Needed: the piece that ties one landing leg to the hub of a 1.8 kg multirotor.

- Datum: the line where the hub plate's underside meets the plane of the leg's inner face.
- Hub plate: 2 mm thick, level, with two 2.7 mm holes 9 mm apart, 16.1 mm inboard of the datum. Screws come from above; nothing can be held on the upper side later.
- Leg: a flat 2.5 mm plate that runs down and outward, 16° from vertical. It has one 3.2 mm hole, 24.3 mm down from the datum and midway between the two above. An M3 lock nut goes on the inner side.
- A cable tie crosses the plate's underside 28 mm inboard.
- Load: a 30 N knock at the foot, square to the leg, 177 mm from the datum.
- Dry outdoor use; 400 a year.

The leg works as a long lever, so bending settles the sections. At the leg screw the tongue carries 30 N x 153 mm over (16 - 3.2) x 3.5² / 6 = 26 mm³, or 176 MPa. 6061-T6 yields near 275 MPa.

The flange is thicker, 4.5 mm, because it is tapped: its M2.5 threads are ten turns long, and no loose nuts are needed. It reaches 22 mm inboard, which puts 6 mm of metal behind the threads to press on the plate when the foot is pushed inward, and stays clear of the tie.

The tongue runs 30 mm down, past the screw, so the leg has a flat face to lean on. A 5 mm radius fills the inside corner, where the bending turns from tongue to flange.

Milling gives two thicknesses and the 106° angle in one solid piece, 16 mm wide.

CAD program (FreeCAD, mm):

```python
"""Leg bracket."""

import math
import FreeCAD as App
import Part
from FreeCAD import Vector

ARM_Z = 182
SIDES = (1, -1)
PLATE_T = 2
STRUT_T = 2.5  # the leg, and the skid bolted to the inner face of its foot
CLEAR = {2: 2.2, 2.5: 2.7, 3: 3.2, 4: 4.5}
CLAMP_H = 18
LOWER_TOP = ARM_Z - CLAMP_H / 2
LOWER_Z = LOWER_TOP - PLATE_T
LEAN = 16
TRACK = 244
SKID_CHAMFER = 0.3  # round both faces of the skid
GEAR_Z = (STRUT_T - SKID_CHAMFER) * math.sin(math.radians(LEAN))
BRACKET_W = 16
BRACKET_FLANGE = 22
BRACKET_TONGUE = 30
BRACKET_FLANGE_T, BRACKET_TONGUE_T, BRACKET_ROOT_R = 4.5, 3.5, 5
BRACKET_X, BRACKET_PITCH = 57, 9  # its screws in the hub plate: from the hub's middle, and apart
LEG_SCREW_V = 153
CORNER_V = (LOWER_Z - GEAR_Z) / math.cos(math.radians(LEAN))
CORNER_X = TRACK / 2 - CORNER_V * math.sin(math.radians(LEAN))


def polar(angle, along, across=0, z=0):
    """The point that lies so far along a ray from the centre and so far to its left."""
    c, s = math.cos(math.radians(angle)), math.sin(math.radians(angle))
    return Vector(along * c - across * s, along * s + across * c, z)


def bracket_outline():
    """x runs outward and y upward from the datum, the corner between the hub plate and the leg."""
    down, lean = LEAN - 90, math.radians(LEAN)
    root = polar(down, (BRACKET_FLANGE_T - BRACKET_TONGUE_T * math.sin(lean)) / math.cos(lean), -BRACKET_TONGUE_T)
    # the root's fillet touches the flange at start and the tongue at end
    tangent = BRACKET_ROOT_R * math.tan(math.radians(90 - LEAN) / 2)
    start = root - Vector(tangent, 0, 0)
    end = root + polar(down, tangent)
    middle = start - Vector(0, BRACKET_ROOT_R, 0) + polar((90 + LEAN) / 2, BRACKET_ROOT_R)
    lines = Part.makePolygon([
        end,
        polar(down, BRACKET_TONGUE, -BRACKET_TONGUE_T),
        polar(down, BRACKET_TONGUE),
        Vector(0, 0, 0),
        Vector(-BRACKET_FLANGE, 0, 0),
        Vector(-BRACKET_FLANGE, -BRACKET_FLANGE_T, 0),
        start,
    ])
    return Part.Face(Part.Wire(lines.Edges + [Part.Arc(start, middle, end).toShape()]))


def bracket_holes():
    """The places of the two threads in the flange, and of the leg screw's hole."""
    threads = [(Vector(BRACKET_X - CORNER_X, 0, s * BRACKET_PITCH / 2), Vector(0, 1, 0)) for s in SIDES]
    return threads, (polar(LEAN - 90, CORNER_V - LEG_SCREW_V), polar(LEAN, 1))


def drill(place, radius, thickness):
    """A cutter that stands 1 mm proud of both faces."""
    point, normal = place
    return Part.makeCylinder(radius, thickness + 2, point + normal, normal * -1)


threads, leg_screw = bracket_holes()
bracket = bracket_outline().translated(Vector(0, 0, -BRACKET_W / 2)).extrude(Vector(0, 0, BRACKET_W))
for thread in threads:
    bracket = bracket.cut(drill(thread, 2.5 / 2, BRACKET_FLANGE_T))
bracket = bracket.cut(drill(leg_screw, CLEAR[3] / 2, BRACKET_TONGUE_T))

result = bracket
Part.show(result)
```
